We need a tyre for the driven wheels of an indoor toy robot. Each wheel is acetal, 8 mm across and 2.8 mm wide. Round its middle stand six evenly spaced lugs, each 0.6 mm high, 1.8 mm wide round the rim and 1 mm along the axle. The axle runs 6.5 mm above the floor. The wheel comes through a slot 3.4 mm wide and 13.8 mm long, centred on it, which the tyre must not rub.

Each tyre carries 3.2 N on smooth floors. It has to grip well, yet it is also dragged sideways whenever the robot turns at a wall. A jam can put up to 32 mN m on it. It must go on by hand, without glue, and stay on. Two per robot makes 200,000 a year.

Grip on smooth floors and a fit without glue both point to a soft, stretchy material. Natural rubber has both and stands being dragged. It is pressed and cured in a mould, then stripped off the core, which it can stretch over.

The axle's height sets the outside at 13 mm. The bore is 7.76 mm, 3% under the wheel, so the tyre grips all round. Stretch alone could creep under torque, so six recesses inside fit the wheel's lugs and lock it both round the wheel and along it. In a jam the lugs share 32 mN m / 4.3 mm = 7.4 N.

The tyre is 2.6 mm wide, 0.1 mm less than the wheel on each side, and stands 0.4 mm clear of the slot. Its edges are rounded by 0.6 mm, so that it slides instead of catching when it is dragged sideways.

The model, in build123d:

```python
"""Tyre."""

import math
from build123d import *

taper = 1.0  # draft of walls
pin_taper = 0.6  # draft of ribs, bosses and bores
wheel_d = 13
wheel_hub_d = 8
wheel_w = 2.8


def level(axis, at):
    """The plane across an axis. Its coordinates are (y, z), (x, z) or (x, y)."""
    return {"X": Plane.YZ.offset(at), "Y": Plane.XZ.offset(-at), "Z": Plane.XY.offset(at)}[axis]


def along(axis, way=1):
    return Vector(*(way * (axis == name) for name in "XYZ"))


def tan(angle):
    return math.tan(math.radians(angle))


def rect(u0, u1, v0, v1):
    return [(u0, v0), (u1, v0), (u1, v1), (u0, v1)]


def turned(outline, angle, centre=(0, 0)):
    """An outline turned about its origin, which then goes to centre."""
    c, s = math.cos(math.radians(angle)), math.sin(math.radians(angle))
    return [(centre[0] + u * c - v * s, centre[1] + u * s + v * c) for u, v in outline]


def counterclockwise(outline):
    area = sum(a[0] * b[1] - b[0] * a[1] for a, b in zip(outline, [*outline[1:], outline[0]]))
    return list(outline) if area > 0 else list(reversed(outline))


def sketch(axis, at, outline, r=0):
    with BuildSketch(level(axis, at)) as face:
        Polygon(*counterclockwise(outline))
        if r:
            fillet(face.vertices(), r)
    return face.sketch


def pad(axis, outline, start, end, angle=taper, r=0, edge=0, blend=0, mode=Mode.ADD):
    """Extrudes an outline from start to end and drafts it. r rounds its corners; edge chamfers and blend fillets its far end."""
    way = along(axis, math.copysign(1, end - start))
    with BuildPart() as block:
        extrude(sketch(axis, start, outline, r), abs(end - start), dir=way)
        if angle:
            draft([f for f in block.faces() if abs(f.normal_at().dot(way)) < 0.5], Plane(along(axis, start), z_dir=way), angle)
        if edge or blend:
            rim = block.faces().sort_by(Axis((0, 0, 0), way))[-1].edges()
            chamfer(rim, edge) if edge else fillet(rim, blend)
    if mode != Mode.PRIVATE:
        add(block.part, mode=mode)
    return block.part


def lathe(axis, centres, profile, mode=Mode.ADD):
    """Revolves a profile of (radius, place along the axis) about each centre."""
    with BuildPart() as round_body:
        revolve(sketch("Y", 0, [(r, -at if axis == "Y" else at) for r, at in profile]), Axis.Z)
    with Locations(level(axis, 0)), Locations(*centres):
        add(round_body.part, mode=mode)


def post(axis, centres, d, start, end, angle=pin_taper, mode=Mode.ADD):
    """Round posts, d across at start and drafted toward end."""
    lathe(axis, centres, [(0, start), (d / 2, start), (d / 2 - abs(end - start) * tan(angle), end), (0, end)], mode)


def hole(axis, centres, d, start, end, angle=0, lead=0):
    """Cored holes from their mouth at start, with a lead-in chamfer."""
    way = math.copysign(1, end - start)
    mouth = [(d / 2 + lead, start), (d / 2, start + way * lead)] if lead else [(d / 2, start)]
    lathe(axis, centres, [(0, start), *mouth, (d / 2 - abs(end - start) * tan(angle), end), (0, end)], Mode.SUBTRACT)


centre = [(0, 0)]


def tyre_lugs(mode):
    """They key the tyre to its wheel, round it and along it."""
    for angle in range(0, 360, 60):
        pad("Z", turned(rect(wheel_hub_d / 2 - 0.5, wheel_hub_d / 2 + 0.6, -0.9, 0.9), angle), wheel_w / 2 - 0.5, wheel_w / 2 + 0.5, 0, mode=mode)


with BuildPart() as tyre:
    post("Z", centre, wheel_d, 0.1, wheel_w - 0.1, 0)
    fillet(tyre.edges().filter_by(GeomType.CIRCLE), 0.6)
    hole("Z", centre, 0.97 * wheel_hub_d, 0, wheel_w)
    tyre_lugs(Mode.SUBTRACT)

result = tyre.part
```
